- Two of these hold a wound ring core down on a steel cradle while a 12 kV current transformer is handled and cast in epoxy. That makes 12,000 a year.
- Datum: the ring's level axis. The ring is closed, 139 mm outside, 69 mm bore and 71 mm long, with 7 mm edge radii. It weighs about 35 N.
- Seats: two cradle arms, 40° each side of straight down. Each is 55 mm wide, with its underside 73.5 mm from the axis, and ends 8 mm up its slope from the seat's centre. A packer 10 mm wide lies between arm and ring.
- The live primary is already in the bore, taped to 37 x 20 mm. Keep 12.5 mm of resin round it.
- Another ring, held the same way, stands 4 mm from one end face. Use at most 1.5 mm of that gap.
- Ring skin and cradle are earthed. One turn round the ring's section picks up 0.03 V at rated current, when the core has 800 ampere-turns.
- Cure: 140 °C.

A band round the ring's section and an arm passes through the bore and closes round the core, so it is a turn. A steel band of 10 x 1 mm and 210 mm round has about 3 mΩ. At 0.03 V it would carry 10 A and take 10 of the 800 ampere-turns.

I therefore wind on glass tape, which stands the cure and can be passed through the closed ring by hand. It is semiconducting: its resistance keeps the turn's current negligible, yet it takes the earth potential of the skin beneath, so the high-voltage field stays in the resin.

The finished band is 10 mm wide, to match the packer, and leaves 3 mm of arm beyond its edge. It is 1 mm thick, so two facing ties leave 2 mm for resin between the rings. Inside it measures 39.4 x 71 mm, with 7 mm corners to match the ring's edge radii.

Strength is no issue. If the ring hangs from both ties, each takes 35 / (2 x cos 40°) = 23 N, or 1.1 MPa in its two legs.

CAD program (OpenSCAD, mm):

```openscad
// Protection tie. The origin is on the ring's axis, at the middle of its length. The axis runs along y,
// and x points through the seat's centre, which in place is 40 degrees from straight down.

$fn = 96;

CORE_OD = 125;
CORE_ID = 85;
PROTECT_W = 55;
CUSHION_T = 1;
CASE_T = 1.5;
WRAP_T = 1.5;
COIL_T = 3;
COIL_HEAP = 1;
CASED = CUSHION_T + CASE_T;
WRAPPED = CASED + COIL_T + WRAP_T;
COVER = WRAPPED + COIL_HEAP;
RING_R = CORE_OD / 2 + WRAPPED;
WINDOW_R = CORE_ID / 2 - COVER;
CRADLE_T = 2;
TIE_W = 10;
TIE_T = 1;
PACKER_T = 2;
SEAT_R = RING_R + PACKER_T;

// What a tie encloses: a ring's section and an arm of the cradle.
module tie_room(width, layer) {
    inner = sqrt(pow(WINDOW_R, 2) - pow(TIE_W / 2, 2));
    outer = SEAT_R + CRADLE_T;
    translate([(inner + outer) / 2, 0])
        offset(r = WRAPPED + layer)
            square([outer - inner - 2 * WRAPPED, width + 2 * (COVER - WRAPPED)], center = true);
}

width = PROTECT_W;

linear_extrude(height = TIE_W, center = true)
    difference() {
        tie_room(width, TIE_T);
        tie_room(width, 0);
    }
```
